In a sealed sewer robot, a 6 mm tether lead lies in a loop between the rear cover and the rear axle. The axle carries a gear that would chew it. This part keeps the loop off the gear on the far side.

Distances are from the cover's inner face (forwards), the robot's middle plane (sideways) and the tether socket's centre (height).

- Axle: 74 forward, 21 below. The gear's hub, 30 in diameter, starts 21 to the side; the gear, 64 over its teeth, starts at 31.
- The lead reaches 19 to the side and hangs to 47 below; the floor is 52 below.
- The part is carried by the cover and slides in with it, straight forward, through an opening that ends 44 below and 45 to the side.
- The socket's tail is 20 in diameter. A relief valve opens through the cover 20 to the side and 29 below; its mouth must stay free.
- Dry nitrogen inside; only the lead's own push as load.
- 40 a year.

The only free lane is between lead and gear, from 19 to 31 mm, so a thin wall does the job. I take 1.5 mm stainless 304, laser-cut and bent once. The wall lies from 27 to 28.5 mm, which leaves 2.5 mm to the gear's face.

The hub crosses that lane, so the wall is stepped. Its upper arm runs 98 mm forward, passing 2 mm above the hub. Its lower part stops 57 mm forward, 2 mm behind the hub. The notch is open to the front, so the guard slides over the hub as the cover closes.

The lower rear edge is cut back at a slant and leaves the relief valve's mouth open. The wall ends 42.5 mm below the datum to pass the opening. The bent foot starts 12 mm from the middle, clear of the socket's tail, and takes two M3 screws 22 mm apart.

The wall alone does not hold the loop safely: the lead hangs 4.5 mm lower than the wall's edge, and the gap of 9.5 mm above the floor would let its 6 mm slip under to the gear. So the wall has two 3.5 mm holes, 34 mm forward and 31 and 39 mm below the datum, for a 2.5 mm cable tie that holds the low run of the loop against it. The lead's underside then lies 38 mm below the datum, 4.5 mm above the wall's edge. The tie sits 6 mm behind the gear's teeth, which start 42 mm forward. It is drawn tight once the lead is plugged in, while the holes still stand outside the opening.

CAD program (CadQuery, mm):

```python
"""Far guard. Keeps the loop of the tether lead from the rear axle's gear; it slides in with the rear cover.

The part's origin is the tether socket's centre on the cover's inner face; its x runs to the far side, y down and z forward.
The places named _AT are in the robot's axes: x to the rear from the front axle, y to the far side, z up.
"""

import cadquery as cq

CLEAR = {2.5: 2.9, 3: 3.4, 4: 4.5, 5: 5.5, 6: 6.6, 8: 9}
WHEELBASE, TYRE_D = 320, 128
AXLE_Z = TYRE_D / 2
HULL_REAR = 412
HATCH_LOW, HATCH_DEEP, LID_T = 41, 18, 2  # the rear cover's plug
SOCKET_AT = (HULL_REAR + LID_T, 0, 85)
GUARD_AT = (HULL_REAR - HATCH_DEEP, 0, SOCKET_AT[2])
GUARD_Y, GUARD_T, GUARD_R, GUARD_HALF, GUARD_FOOT = 28.5, 1.5, 1.5, 16, 12
GUARD_SCREWS = [(18, up * 11) for up in (-1, 1)]
TIE_HOLES, TIE_HOLE_D = [(low, 34) for low in (31, 39)], 3.5  # for the cable tie that holds the lead above the wall's lower edge


def guard_wall():
    """Corners (height, reach) or (height, reach, radius) of a gear guard's wall: it reaches over the hub of the axle gear, and down behind it."""
    low, reach = HATCH_LOW + 1.5 - GUARD_AT[2], GUARD_AT[0] - WHEELBASE
    hub_top, hub_rear = AXLE_Z + 17 - GUARD_AT[2], reach - 17
    return [(GUARD_HALF, GUARD_T + GUARD_R), (GUARD_HALF, reach + 24, 8), (hub_top, reach + 24, 8), (hub_top, hub_rear, 16), (low, hub_rear, 8), (low, 25, 8),
            (-GUARD_HALF, 8), (-GUARD_HALF, GUARD_T + GUARD_R)]


bend, inner = GUARD_T + GUARD_R, GUARD_Y - GUARD_T

foot = (
    cq.Workplane("XZ")
    .moveTo(GUARD_FOOT, 0)
    .lineTo(GUARD_Y - bend, 0)
    .tangentArcPoint((GUARD_Y, bend), relative=False)
    .lineTo(GUARD_Y, 2 * bend)
    .lineTo(inner, 2 * bend)
    .lineTo(inner, GUARD_T + GUARD_R)
    .tangentArcPoint((inner - GUARD_R, GUARD_T), relative=False)
    .lineTo(GUARD_FOOT, GUARD_T)
    .close()
    .extrude(GUARD_HALF, both=True)
)

corners = [(-height, *rest) for height, *rest in guard_wall()]
wall = (
    cq.Workplane("YZ", origin=(inner, 0, 0))
    .polyline([corner[:2] for corner in corners])
    .close()
    .extrude(GUARD_T)
)
for y, z, r in (corner for corner in corners if len(corner) == 3):
    wall = wall.edges(cq.selectors.NearestToPointSelector((inner + GUARD_T / 2, y, z))).fillet(r)

screw_holes = cq.Workplane("XY").pushPoints(GUARD_SCREWS).circle(CLEAR[3] / 2).extrude(GUARD_T)
tie_holes = cq.Workplane("YZ", origin=(inner, 0, 0)).pushPoints(TIE_HOLES).circle(TIE_HOLE_D / 2).extrude(GUARD_T)

result = foot.union(wall).cut(screw_holes).cut(tie_holes)
```
